The base frame of a combat robot needs a front cross member. It joins four fore-and-aft rails and carries two castors. One is needed a year.

Sizes are in mm from the robot's centre line:

- Rails, 25 square, are welded to its back at ±60 and ±192.5, flush above and below.
- Castor brackets, 50 wide and 25 high, are welded to its front at ±157.
- Side covers lie against the body's sides at ±205. Posts are welded on top at ±63 and ±205, and a small guide loop for a cord at 48.
- The floor sheet is held from below by M6 screws at ±90, and a bottle cradle from above by one M6 screw at −125. Only one side of each joint can be reached.
- Each castor may push up with 920 N, as far as 57 ahead of the member's front face. Count on the rails at ±60 to carry it.
- It works indoors and takes knocks.

The castors both bend and twist this member, so a closed section suits it. I use S355 square tube, 25 × 2.5, which matches the rails and gives flat faces for every weld.

Twist from one castor is 920 × 0.0695 = 64 N·m, or about 25 MPa in the wall. Bending between the castor and the inner rail is 920 × 0.097 = 89 N·m, or 61 MPa. Both are low against a yield of 355, which leaves room for knocks.

The bar is sawn to 410 mm, so its ends finish flush under the side covers. They stay open, so it needs no vent for welding.

A nut cannot be held inside, so the three M6 points take blind rivet nuts: two in the underside and one on top. Their 9 mm holes are countersunk to 10 mm, so that the heads lie flush against the floor and cradle. They are drilled after welding, when the frame has stopped moving.

The part in CadQuery (millimetres):

```python
"""Front bar."""

import cadquery as cq

SIDES = (1, -1)  # right, left, seen from in front of the robot

TUBE = 25
TUBE_WALL = 2.5
TUBE_R = 3
RIVET_HOLE = 9
RIVET_HEAD = 10
HALF = 205  # half the body's width
FLOOR_SCREW_X = 90
BOTTLE_X = -125


def square_bar(w, r):
    return cq.Workplane("XY").box(2 * HALF, w, w).edges("|X").fillet(r)


bar = square_bar(TUBE, TUBE_R).cut(square_bar(TUBE - 2 * TUBE_WALL, TUBE_R - TUBE_WALL))

# For rivet nuts in the near wall of the square tube
bar = (
    bar.faces("<Z")
    .workplane(origin=(0, 0, 0))
    .pushPoints([(s * FLOOR_SCREW_X, 0) for s in SIDES])
    .cskHole(RIVET_HOLE, RIVET_HEAD, 90, depth=TUBE_WALL)
)
bar = (
    bar.faces(">Z")
    .workplane(origin=(0, 0, 0))
    .pushPoints([(BOTTLE_X, 0)])
    .cskHole(RIVET_HOLE, RIVET_HEAD, 90, depth=TUBE_WALL)
)

result = bar
```
